Design the plate that carries a truck's steered drive wheel; 40 a year. It lies on a steel deck. Datum: the steering axis on the deck's top, x across, angles from +x.

- Deck: opening 410 across by 490, widened to 498 over the middle 50; M16 threads at x ±228, y ±80 and ±200.
- Slewing bearing below: inner ring 210/272, to be centred; eight M10 threads on a 240 circle, the first at 22.5°.
- Steering servo on top: pilot 80, four M8 screws on a 90 square, axis at radius 216, 44°. Its module 4 pinion meshes with a gear on the bearing.
- Stop posts: M12 screws, radius 220, ±74.8°. Switches: M18 × 1, radius 220, ±84.7°.
- Gear pan: M5 screws, radius 205, at 25°, 63° and −46°.
- The traction motor's flange, 196 across, passes down the middle.

The wheel pushes up with 21 kN. Braking adds 5 kN at the floor, 385 below.

Gear mesh decides how this plate is made. The bearing and the servo must sit at the right centre distance, so both are located by machined bores and not by their screws. The bearing gets a seat of 272.05, sunk 3 into the underside, and the servo a bore of 80.05. Both are milled in one set-up, which keeps clamping errors out of the 216.

The rest is laser cut from 20 mm S355, then drilled and tapped. At 500 × 560 it just covers the widened middle of the deck's opening, and overlaps the rest by 45 at the sides and 35 at the ends, which gives the M16 bolts a seat. The hole in the middle is 210, as large as the bearing's bore, and lets the motor's flange pass with 7 to spare all round.

Servo and switches screw into threads in the plate, and everything else has clearance holes. Seat and bore are masked from the paint.

CAD program (CadQuery, mm):

```python
"""Mounting plate. The slewing bearing's seat and the servo's pilot are milled in one set-up, and fix the centres of the steering gears."""

import math
import cadquery as cq

CLEAR = {3: 3.4, 4: 4.5, 5: 5.5, 6: 6.6, 8: 9, 10: 11, 12: 13.5, 16: 17.5, 20: 22}
MOUNT, MOUNT_T, MOUNT_BOLT_X, MOUNT_BOLT_YS = (500, 560), 20, 228, (-200, -80, 80, 200)
SLEW_D = (210, 272, 336)
SLEW_PCD = (240, 306)
SLEW_SEAT = 3
MODULE = 4
GEAR_TEETH = 90
PINION_TEETH = 18
PINION_ANGLE = 44
SERVO_PILOT = 80
SERVO_PITCH = 90
STEER_RANGE, STEER_TRIP, STEER_OVERRUN = 90, 2, 8  # the switches trip 2 degrees past the range, and the posts stand 8 past it
STOP_R = 220
POST_D = 30
DOG_T = 25
SWITCH_ANGLE = 180 - STEER_RANGE - STEER_TRIP - math.degrees(math.asin(DOG_T / 2 / STOP_R))
POST_ANGLE = 180 - STEER_RANGE - STEER_OVERRUN - math.degrees(math.asin((POST_D + DOG_T) / 2 / STOP_R))


def row(count, pitch, middle=0):
    return [middle + pitch * (k - (count - 1) / 2) for k in range(count)]


def corners(pitch, middle=(0, 0)):
    return [(u, v) for v in row(2, pitch[1], middle[1]) for u in row(2, pitch[0], middle[0])]


def polar(radius, angle, middle=(0, 0)):
    return (middle[0] + radius * math.cos(math.radians(angle)), middle[1] + radius * math.sin(math.radians(angle)))


def ring(pcd, count, start=0, middle=(0, 0)):
    return [polar(pcd / 2, start + 360 * k / count, middle) for k in range(count)]


def paired(points):
    """The points, and their mirror images on the left side."""
    return [(side * u, *rest) for side in (1, -1) for u, *rest in points]


MOUNT_BOLTS = paired([(MOUNT_BOLT_X, y) for y in MOUNT_BOLT_YS])
PINION_AT = polar(MODULE * (GEAR_TEETH + PINION_TEETH) / 2, PINION_ANGLE)
STOP_POSTS = [polar(STOP_R, side * POST_ANGLE) for side in (1, -1)]
STEER_SWITCHES = [polar(STOP_R, side * SWITCH_ANGLE) for side in (1, -1)]
SLEW_BOLTS = [ring(pcd, 8, 22.5) for pcd in SLEW_PCD]
GEAR_PAN_SCREWS = [polar(205, PINION_ANGLE + angle) for angle in (-19, 19, -90)]

# A tapped hole is drawn at its thread's diameter.
plate = (
    cq.Workplane("XY")
    .box(*MOUNT, MOUNT_T, centered=(True, True, False))
    .edges("|Z")
    .fillet(20)
    .faces(">Z")
    .workplane(origin=(0, 0, 0))
    .hole(SLEW_D[0])
    .pushPoints(SLEW_BOLTS[0])
    .hole(CLEAR[10])
    .pushPoints(MOUNT_BOLTS)
    .hole(CLEAR[16])
    .pushPoints([PINION_AT])
    .hole(SERVO_PILOT + 0.05)
    .pushPoints(corners((SERVO_PITCH, SERVO_PITCH), PINION_AT))
    .hole(8)
    .pushPoints(STOP_POSTS)
    .hole(CLEAR[12])
    .pushPoints(STEER_SWITCHES)
    .hole(18)  # M18 x 1
    .pushPoints(GEAR_PAN_SCREWS)
    .hole(CLEAR[5])
    .faces("<Z")
    .workplane(origin=(0, 0, 0))
    .hole(SLEW_D[1] + 0.05, SLEW_SEAT)
)

result = plate
```
